Design the hub that joins two folding blades to a drone's motor. Heights are from the motor's flat top.

- Motor: M3 threads on radius 18, at 60°, 120°, 240° and 300° from the blade line. The shaft's head, 15.96 mm across, stands 2 mm proud and centres the hub.
- Blade pivots: 25 mm each side of the axis, on M5 bolts from above.
- Blade roots: 24 mm wide with round ends, 9 mm thick, with 0.5 mm washers on both faces. The lower washers lie at 11 mm.
- A yoke across both bolts lies at 21.5 mm and shares the blades' pull.
- Each blade must fold at least 90° either way and then stop against the hub.
- Loads: 137 N lift, 5.2 N m, and 1.9 kN outward from each blade.
- 600 a year, outdoors.

The blades' pull governs. Even if the hub took all 1.9 kN, the section beside a bolt is (24 - 5) x 8 = 152 mm², or 12.5 MPa. The blade's middle is at 16 mm and the arm's at 7 mm, so the pull would also bend the arm: 1,900 x 9 = 17,100 N mm on 19 x 8² / 6 = 203 mm³, or 84 MPa. Together that is 97 MPa. I mill it from 7075, which yields at about 500 MPa and also gives strong M5 threads over the full 8 mm of the arms.

A foot of 28 by 40 mm lies across the blade line. It reaches the four motor screws beside the arms, where a key can get at them with no blades fitted. The torque puts 5.2 / (4 x 0.018) = 72 N on each screw. A 16 mm recess below fits the shaft's head, so the screws don't have to centre the hub.

Between the blades stands a post of 24 by 18 mm. Its face is 13 mm from each pivot, 1 mm clear of the round root, and its corners stop the blades at about 96°. It ends 0.2 mm below the yoke, so that the bolts clamp the pivots and not the post.

CAD program (FreeCAD, mm):

```python
"""Propeller hub."""

import math
import FreeCAD as App
import Part
from FreeCAD import Vector

SHAFT_HEAD_D = 16
SHAFT_HEAD_H = 2
PIVOT_R = 25
ROOT_W = 24
ROOT_T = 9
HUB_FOOT, HUB_FOOT_R, HUB_FOOT_T, HUB_ARM_Z, HUB_POST, HUB_SCREW_R = (28, 40), 4.5, 5, (3, 11), (24, 18), 18
BLADE_WASHER_T = 0.5
BLADE_PLAY = 0.5
YOKE_Z = HUB_ARM_Z[1] + ROOT_T + 2 * BLADE_WASHER_T + BLADE_PLAY


def centred_box(width, length, height, z=0):
    return Part.makeBox(width, length, height, Vector(-width / 2, -length / 2, z))


def rounded_box(width, length, height, radius, z=0):
    box = centred_box(width, length, height, z)
    upright = [e for e in box.Edges if abs(e.CenterOfMass.z - z - height / 2) < 1e-4]
    return box.makeFillet(radius, upright)


def slot(centres, width, height, z):
    x, r = centres / 2, width / 2
    outline = [
        Part.LineSegment(Vector(-x, -r, z), Vector(x, -r, z)),
        Part.Arc(Vector(x, -r, z), Vector(x + r, 0, z), Vector(x, r, z)),
        Part.LineSegment(Vector(x, r, z), Vector(-x, r, z)),
        Part.Arc(Vector(-x, r, z), Vector(-x - r, 0, z), Vector(-x, -r, z)),
    ]
    wire = Part.Wire([c.toShape() for c in outline])
    return Part.Face(wire).extrude(Vector(0, 0, height))


HUB_SCREWS = [(HUB_SCREW_R * math.cos(math.radians(a)), HUB_SCREW_R * math.sin(math.radians(a)))
              for a in (60, 120, 240, 300)]
PIVOTS = [(PIVOT_R, 0), (-PIVOT_R, 0)]

foot = rounded_box(*HUB_FOOT, HUB_FOOT_T, HUB_FOOT_R)
arm = slot(2 * PIVOT_R, ROOT_W, HUB_ARM_Z[1] - HUB_ARM_Z[0], HUB_ARM_Z[0])

waist_t = HUB_FOOT_T - HUB_ARM_Z[0]
waist = rounded_box(*HUB_FOOT, waist_t, HUB_FOOT_R, HUB_ARM_Z[0])
waist = waist.fuse(centred_box(2 * PIVOT_R, ROOT_W, waist_t, HUB_ARM_Z[0])).removeSplitter()
inner_corners = [e for e in waist.Edges
                 if abs(abs(e.CenterOfMass.x) - HUB_FOOT[0] / 2) < 1e-4
                 and abs(abs(e.CenterOfMass.y) - ROOT_W / 2) < 1e-4]
waist = waist.makeFillet(3.1, inner_corners)

post = centred_box(*HUB_POST, YOKE_Z - 0.2)  # the blades fold against this post
hub = foot.multiFuse([arm, waist, post]).removeSplitter()

cuts = [Part.makeCylinder(SHAFT_HEAD_D / 2, SHAFT_HEAD_H + 0.5),
        Part.makeCylinder(6.5, YOKE_Z, Vector(0, 0, HUB_FOOT_T))]
cuts += [Part.makeCylinder(3.4 / 2, HUB_FOOT_T, Vector(x, y, 0)) for x, y in HUB_SCREWS]
cuts += [Part.makeCylinder(5 / 2, HUB_ARM_Z[1] - HUB_ARM_Z[0], Vector(x, y, HUB_ARM_Z[0])) for x, y in PIVOTS]
for tool in cuts:
    hub = hub.cut(tool)

result = hub.removeSplitter()
Part.show(result)
```
